At the front of each of a drone's two booms, a lift motor has to stand upright on the end of a 30 mm tube. From the motor's axis, the tube ends 26 mm aft and has a 2.7 mm hole on top at 42 mm. The motor's mounting face is 10 mm below the tube's axis. Its base is 33.5 mm across and 6 mm high, with four M3 threads on a 25 mm circle and an air notch of 5 mm radius in its left and right edges, and its spinning can is 40 mm across. A 7 mm lead runs from the base into the tube. A separate guide, a notched disc 27.3 mm across, is bonded into the block from 23 to 26 mm aft of the motor's axis and holds the lead 2 mm below the spinning can. The rotor's blades reach down to about 22 mm above the tube's axis. It lifts with 44 N at 1.1 N m, and the motor sheds about 60 W in hover. Rain must drain. The build takes 80 a year.

Heat settles the material: 60 W into a narrow cup could soften a printed plastic, while 6061-T6 carries it away. At 80 a year the block is milled from bar.

The motor stands in a cup. A 41.6 mm bore leaves 0.8 mm round the can, and a 34.4 mm one surrounds the base. The floor is 3.2 mm thick at the screws, so an M3 × 8 reaches 4.8 mm into the base. Below its lip the cup is hollowed to a 45 mm square, which thins the 49 mm wide block's sides to about 2 mm.

A 35 mm collar with a 30.1 mm bore takes 27 mm of tube for bonding, and an M2.5 set screw enters the tube's hole. A 27.5 mm passage leads the cable into the tube. Three 6.2 mm holes drain the cup and passage. The rounded nose is left solid, which is simple to mill but costs mass.

CAD program (build123d, mm):

```python
"""Front motor block. The motor stands in a cup; the collar is bonded on the boom and pinned by a set screw."""

import math
from build123d import *

BORE = 30.1
BLOCK_W, BLOCK_TOP, BLOCK_LOW, BLOCK_R, NOSE_X, NOSE_R = 49, 21, 18, 20, 40, 18  # motor blocks, from the boom's and the motor's axis
COLLAR_D = 35
FRONT_COLLAR = 53
BACK_COLLAR = 65
BLEND = 8
TUBE_STOP, COLLAR_SCREW_X, WAY_D, WAY_END = 26, 42, 27.5, 14.5  # the boom's seat and the cable way
POCKETS, MOTOR_SEAT, MOTOR_PCD, HEAD_SEAT, HEAD_BORE, GROOVE = [(41.6, -5.5), (34.4, -10)], -10, 25, -13.2, 6.2, (6, -14)
DRAINS, WAY_DRAIN_X = [(0, 13.5), (0, -13.5)], 19  # let air into a motor's cup, and rain out of it and its cable way
UNDERCUT, UNDERCUT_R, UNDERCUT_Z = 45, 12.5, (-1, 18.5)  # the cup is hollowed square under its lip
TAIL_SPIGOT_D = 33.15
TAIL_SPIGOT_BORE = 30
TAIL_SPIGOT_END = 72.5
TAIL_SCREWS = (35, 66)
LEAD_IN = 0.5
SMALL_D = 2.5
DOWN = (Align.CENTER, Align.CENTER, Align.MAX)
CUT = Mode.SUBTRACT


def sin(degrees):
    return math.sin(math.radians(degrees))


def cos(degrees):
    return math.cos(math.radians(degrees))


def circle_of(radius, count, start=0):
    return [(radius * cos(start + 360 * k / count), radius * sin(start + 360 * k / count)) for k in range(count)]


def rod(d, start, end):
    way = Vector(end) - Vector(start)
    return Solid.make_cylinder(d / 2, way.length, Plane(start, z_dir=way))


def pane(x0, x1, y0, y1, radius=0):
    face = Face(Wire.make_polygon([(x0, y0), (x1, y0), (x1, y1), (x0, y1)]))
    return face.fillet_2d(radius, face.vertices()) if radius else face


MOTOR_HOLES = circle_of(MOTOR_PCD / 2, 4, 45)


def block_section(inset=0):
    face = pane(inset - BLOCK_W / 2, BLOCK_W / 2 - inset, inset - BLOCK_LOW, BLOCK_TOP - inset)
    return face.fillet_2d(BLOCK_R - inset, face.vertices().group_by(Axis.Y)[0])


front = True

way, collar = (-1, FRONT_COLLAR) if front else (1, BACK_COLLAR)
with BuildPart() as block:
    with BuildSketch(Plane.YZ.offset(-BLOCK_W / 2)):
        add(block_section())
    extrude(amount=BLOCK_W / 2 + (NOSE_X if front else BLOCK_W / 2))
    if front:
        fillet(block.faces().sort_by(Axis.X)[-1].edges(), NOSE_R)
    else:
        add(rod(TAIL_SPIGOT_D, (0, 0, 0), (-TAIL_SPIGOT_END, 0, 0)))
        chamfer(block.faces().sort_by(Axis.X)[0].edges(), LEAD_IN)
        with BuildSketch(mode=Mode.PRIVATE) as flare:  # the collar blends into the block
            add(pane(BLOCK_W / 2, BLOCK_W / 2 + BLEND, 0, COLLAR_D / 2 + BLEND))
            with Locations((BLOCK_W / 2 + BLEND, COLLAR_D / 2 + BLEND)):
                Circle(BLEND, mode=CUT)
        add(revolve(flare.sketch, Axis.X, mode=Mode.PRIVATE) & Solid.extrude(Plane.YZ * block_section(), (collar, 0, 0)))
    add(rod(COLLAR_D, (0, 0, 0), (way * collar, 0, 0)))
    with Locations(Plane((way * collar, 0, 0), z_dir=(way, 0, 0))):
        CounterSinkHole(BORE / 2, BORE / 2 + LEAD_IN, collar - TUBE_STOP, 90)
        Cylinder(WAY_D / 2, collar - WAY_END, align=DOWN, mode=CUT)
    for d, floor in POCKETS:
        add(rod(d, (0, 0, floor), (0, 0, BLOCK_TOP)), mode=CUT)
    with BuildSketch(Plane.XY.offset(UNDERCUT_Z[0])):
        RectangleRounded(UNDERCUT, UNDERCUT, UNDERCUT_R)
    extrude(amount=UNDERCUT_Z[1] - UNDERCUT_Z[0], mode=CUT)
    with Locations(*((x, y, HEAD_SEAT) for x, y in MOTOR_HOLES)):
        Cylinder(HEAD_BORE / 2, 10, align=DOWN, mode=CUT)
        Cylinder(1.7, 10, mode=CUT)
    add([rod(HEAD_BORE, (x, y, MOTOR_SEAT), (x, y, -BLOCK_LOW)) for x, y in [*DRAINS, (way * WAY_DRAIN_X, 0)]], mode=CUT)
    add(rod(SMALL_D, (way * COLLAR_SCREW_X, 0, 0), (way * COLLAR_SCREW_X, 0, BLOCK_TOP)), mode=CUT)
    if not front:  # the tail servo's lead passes under the motor
        add([rod(TAIL_SPIGOT_BORE, (-WAY_END, 0, 0), (-TAIL_SPIGOT_END, 0, 0)), *(rod(3.4, (-x, 0, 0), (-x, 0, -BLOCK_LOW)) for x in TAIL_SCREWS)], mode=CUT)
        with BuildSketch(Plane.XY.offset(GROOVE[1])):
            SlotOverall(POCKETS[1][0], GROOVE[0])
        extrude(amount=MOTOR_SEAT - GROOVE[1], mode=CUT)

result = block.part
```
